Design the tie across the top of a curved overhead track. Two aluminium walls, 8 mm thick, follow a quarter circle with outer faces at radii of 155 and 365 mm; each stands on its own floor plate, with an open slot between the two. A shuttle's wheel presses on one floor plate with 1.9 kN, 37 mm inside its wall, and so tries to open the slot. The tie must hold the walls at mid-curve, where no other support reaches. The trolley passes 5 mm below the walls' tops, so nothing may hang down between them but a 6 mm weld fillet in each corner: the trolley's highest parts, its roller studs, stay some 15 mm off the walls. The yearly need is 200 pieces.

With the slot open below, walls and tie work as an upside-down U, and the tie must carry bending as well as pull. To the middle of the wall the lever is 37 + 4 = 41 mm, so a wheel gives 1.9 kN x 41 mm = 78 N m. I use 8 mm 5052-H32, which welds to the walls.

The plate is a 30° sector centred on the bend. Over the inner wall it is some 83 mm wide, so if it took the whole moment there it would see 78,000 / (83 x 8²/6) = about 88 MPa. That is all that this alloy keeps beside a weld, or more, so a finished curve needs a load test.

It overhangs each wall's outer face by 8 mm. This gives a land for a 6 mm fillet outside as well as inside. The underside is flat for the trolley. It is laser-cut and tumbled, with no bend and no hole.

The part in FreeCAD (millimetres):

```python
"""Curve bridge. Welded over both walls, it keeps them from spreading under the wheels."""

import FreeCAD as App
import Part
from FreeCAD import Vector

RAIL_W = 210
RAIL_T = 8  # wall and flange
CURVE_R = 260
CURVE_RIM, BRIDGE_ANGLE = 8, 30  # flanges and bridge stand out as lands for the welds: fillets of 6 on both sides of each wall

r0, r1 = [CURVE_R + side * (RAIL_W / 2 + CURVE_RIM) for side in (-1, 1)]
bridge = Part.makeCylinder(r1, RAIL_T, Vector(0, 0, 0), Vector(0, 0, 1), BRIDGE_ANGLE)
bridge = bridge.rotated(Vector(0, 0, 0), Vector(0, 0, 1), 45 - BRIDGE_ANGLE / 2)
bridge = bridge.cut(Part.makeCylinder(r0, RAIL_T))

result = bridge
Part.show(result)
```
